- Where a robot's air and power lines meet those of its gripper: an upright panel on the gripper's top plate.
- It carries two bulkhead unions for 10 mm tube (thread M16, nut 19 across flats) and one round connector (thread M20, nut 24 across flats). All face outward, away from the wrist.
- The top plate offers two M8 threads, 44 mm apart, in a line parallel to the panel and 36 mm behind its front face.
- Lines may tug with 100 N at the height of the unions, as the arm moves.
- A technician must get a spanner on each nut.
- Cement dust and knocks.
- Twelve a year.

A folded angle in 4 mm stainless makes panel and foot from one blank, and has no paint to chip.

The connector sits low, 27 mm above the top plate, and the unions above it at 53 mm, 14 to either side. That leaves 6 mm between the corners of the unions' nuts and over 4 to the connector's. The lowest nut clears the bend's inside radius of 5 mm by about 4.

A tug of 100 N at 53 mm gives 5.3 N m at the fold. Over the 76 mm width that is 26 MPa, so the sheet could be thinner for strength; the 4 mm are there against knocks. The foot is 52 mm deep and takes two M8 screws in 9 mm holes. The panel runs up to 106 mm, and its free corners are rounded to 8.

The connector's hole begins less than 8 mm from the bend, where folding would pull it oval. The panel's holes are therefore drilled after folding.

The model, in FreeCAD:

```python
"""Supply bracket."""

import math

import FreeCAD as App
import Part
from FreeCAD import Vector

CLEAR = {5: 5.5, 6: 6.6, 8: 9, 10: 11}
PANEL_PLAY = 0.5
POST_CORNER = 8
SUPPLY_W = 76
SUPPLY_H = 106
SUPPLY_FOOT = 52
SUPPLY_T = 4
SUPPLY_R = 5
SUPPLY_UNIONS, SUPPLY_SOCKET = [(-14, 53), (14, 53)], (0, 27)  # across, and over the plate
SUPPLY_SCREWS = [(36, -22), (36, 22)]
X = Vector(1, 0, 0)
Z = Vector(0, 0, 1)


def folded(foot, height, t, r, width):
    """A strip folded into a foot and an upright plate, centred on y."""
    y = -width / 2
    c = r + t  # centre of the bend, in x and z
    outer = c - c * math.sqrt(0.5)
    inner = c - r * math.sqrt(0.5)
    a = Vector(c, y, 0)
    b = Vector(foot, y, 0)
    d = Vector(foot, y, t)
    e = Vector(c, y, t)
    f = Vector(t, y, c)
    g = Vector(t, y, height)
    h = Vector(0, y, height)
    i = Vector(0, y, c)
    profile = Part.Wire([
        Part.makeLine(a, b),
        Part.makeLine(b, d),
        Part.makeLine(d, e),
        Part.Arc(e, Vector(inner, y, inner), f).toShape(),
        Part.makeLine(f, g),
        Part.makeLine(g, h),
        Part.makeLine(h, i),
        Part.Arc(i, Vector(outer, y, outer), a).toShape(),
    ])
    return Part.Face(profile).extrude(Vector(0, width, 0))


def is_corner(edge):
    """True for the edges across the sheet at the free corners."""
    p = edge.CenterOfMass
    at_side = abs(abs(p.y) - SUPPLY_W / 2) < 0.01
    at_end = abs(p.x - SUPPLY_FOOT) < 0.01 or abs(p.z - SUPPLY_H) < 0.01
    return at_side and at_end


bracket = folded(SUPPLY_FOOT, SUPPLY_H, SUPPLY_T, SUPPLY_R, SUPPLY_W)
bracket = bracket.makeFillet(POST_CORNER, [e for e in bracket.Edges if is_corner(e)])

holes = [
    Part.makeCylinder(CLEAR[8] / 2, SUPPLY_T + 2, Vector(x, y, -1), Z)
    for x, y in SUPPLY_SCREWS
]
for d, places in ((16, SUPPLY_UNIONS), (20, [SUPPLY_SOCKET])):
    for y, z in places:
        holes.append(Part.makeCylinder((d + PANEL_PLAY) / 2, SUPPLY_T + 2, Vector(-1, y, z), X))

result = bracket.cut(holes)
Part.show(result)
```
